This piece stays on a robot's wrist so that a gripper can be exchanged with a key from the side, always returning to the same position; 500 are needed a year. Above, it meets an ISO 9409-1-50-4-M6 flange: a 31.5 mm centring recess, four M6 threads on a 50 mm circle at 45, 135, 225 and 315 degrees, and a 6 mm dowel hole on that circle at 0 degrees. From below comes the gripper's flat top with a pilot 23.95 mm across and 9 mm high, a 6.1 mm hole to share the dowel, and three 90-degree conical seats in the pilot at 75, 180 and 285 degrees, centred 3.7 mm above the flat; gripper and goods together weigh about 15 N, in a dry kitchen that is wiped down.

Nearly everything here is round about one axis, so I turn it from 6061-T6 bar and drill it afterwards. The 31.5 mm spigot and the 24 mm bore then run true to each other.

The wrist screws enter from below. Their counterbores are 4.4 mm deep, so 4 mm low heads stay under the face that the gripper lies on, with 3.6 mm of metal left to clamp. At 66 mm diameter, 2.5 mm of rim remains outside the 11 mm counterbores.

Three M4 holes run in from the rim at half the 8 mm thickness. That is 0.3 mm above the seats, so a cone-point screw bears on the upper flank and pulls the gripper up against the face. Only the inner 12 mm of each hole is threaded; the rest is clear. The dowel hole is 5.98 mm, a press fit, and goes right through so that one dowel locates both neighbours.

The model, in build123d:

```python
"""Wrist adapter."""

import math
from build123d import *

LEAD_IN = 0.3  # chamfer at the lower mouth of the dowel hole
PLAY = 0.05
M3 = 3
M4 = 4
M6 = 6
CLEAR = {M3: 3.4, M4: 4.5, M6: 6.6}
ADAPTER_D, ADAPTER_T, DISC_EDGE = 66, 8, 0.5
WRIST_CIRCLE, WRIST_ANGLES, WRIST_PILOT_D, WRIST_PILOT_H = 50, (45, 135, 225, 315), 31.5, 3
WRIST_CBORE_D = 11
WRIST_CBORE_DEEP = 4.4
DOWEL_SEAT = 5.98
DOWEL_ANGLE = 0
ADAPTER_BORE = 24
TOOL_ANGLES = (75, 180, 285)  # between the wrist screws
TOOL_THREAD_R = 24  # the holes are plain from here to the rim
LOW = (Align.CENTER, Align.CENTER, Align.MIN)


def polar(radius, angle):
    return radius * math.cos(math.radians(angle)), radius * math.sin(math.radians(angle))


WRIST_HOLES = [polar(WRIST_CIRCLE / 2, a) for a in WRIST_ANGLES]
DOWEL_AT = polar(WRIST_CIRCLE / 2, DOWEL_ANGLE)


def rims(part, diameter):
    """The round edges of that diameter."""
    return part.edges().filter_by(GeomType.CIRCLE).filter_by(lambda e: e.is_closed and abs(2 * e.radius - diameter) < 1e-4)


def radial(angle, radius, height):
    """A place whose z points outward from the tool's axis."""
    return Rot(0, 0, angle) * Location((radius, 0, height), (0, 90, 0))


def tool_ways(radius):
    """Places on the axes of the adapter's three tool screws."""
    return [radial(angle, radius, ADAPTER_T / 2) for angle in TOOL_ANGLES]


with BuildPart() as adapter:
    Cylinder(ADAPTER_D / 2, ADAPTER_T, align=LOW)
    with Locations((0, 0, ADAPTER_T)):
        Cylinder((WRIST_PILOT_D - PLAY / 2) / 2, WRIST_PILOT_H, align=LOW)  # ISO 9409-1 centring spigot
    Hole(ADAPTER_BORE / 2)
    chamfer(adapter.faces().sort_by(Axis.Z)[-1].outer_wire().edges() + rims(adapter, ADAPTER_BORE) + rims(adapter, ADAPTER_D), DISC_EDGE)
    with Locations(Plane.YX):
        with Locations([(y, x) for x, y in WRIST_HOLES]):
            CounterBoreHole(CLEAR[M6] / 2, WRIST_CBORE_D / 2, WRIST_CBORE_DEEP)
    with Locations(tool_ways(ADAPTER_D / 2)):
        CounterBoreHole(M4 / 2, CLEAR[M4] / 2, ADAPTER_D / 2 - TOOL_THREAD_R, ADAPTER_D / 2)
    with Locations(DOWEL_AT):
        Hole(DOWEL_SEAT / 2)
    chamfer(rims(adapter, DOWEL_SEAT).sort_by(Axis.Z)[0], LEAD_IN)

result = adapter.part
```
